We have a steel shelf, 3 mm thick and 550 mm wide, that carries a 19.5 kg battery across the hull of a slope carrier. Left alone it would sag and drum, so please add a stiffener underneath.

Take the middle of the shelf's underside, below the battery, as datum. The shelf is screwed to a ledge on each side, 260 mm from the middle, and the ledges reach in to 246 mm. The battery is 278 mm long and lies across the hull, centred. Two clinch nuts of 11 mm diameter stick out of the underside at 158 mm to each side, their centres 18 mm ahead of the stiffener's line. Under the stiffener's line a pump lies 50 mm below the shelf, and rocks a little with the engine; its valve, which begins 34 mm ahead of that line, rises to 17 mm below the shelf.

Reckon with three times the battery's weight on rough ground, 574 N. One per machine, 60 a year.

With 574 N spread over the battery's length and supports 520 mm apart, the middle sees about 55 Nm. A rib on edge, 35 mm deep and 4.76 mm thick, takes that at 56 MPa without counting the shelf, so mild steel S235 is enough. It is a flat laser-cut strip, welded under the shelf and coated with it.

It is 470 mm long and so ends 11 mm short of each ledge; the shelf then drops between the hull's sides and lands on the ledges alone. The bending falls off towards the supports, so the rib tapers over its last 90 mm to a depth of 12 mm at each end, where it would see about 63 MPa.

At 35 mm it leaves 15 mm to the pump for the engine's rocking. It reaches lower than the top of the pump's valve, but its front face stays 29 mm behind that. Being only 4.76 mm thick, it also stays clear of the clinch nuts.

The model, in CadQuery:

```python
"""Shelf rib, drawn lying flat: y points up to the shelf, and z ahead, towards the clinch nuts.
The origin is the middle of the welded edge, on the rear face, which is the stiffener's line."""

import cadquery as cq

PLATE_5 = 4.76
SHELF_RIB = (470, 35)


def make_shelf_rib():
    """Carries the battery across to the ledges."""
    length, depth = SHELF_RIB
    return (
        cq.Workplane("XY")
        .polyline([
            (length / 2, 0),
            (length / 2, -12),
            (length / 2 - 90, -depth),
            (-length / 2 + 90, -depth),
            (-length / 2, -12),
            (-length / 2, 0),
        ])
        .close()
        .extrude(PLATE_5)
        .edges("|Z")
        .edges("<Y")
        .fillet(30)
    )


result = make_shelf_rib()
```
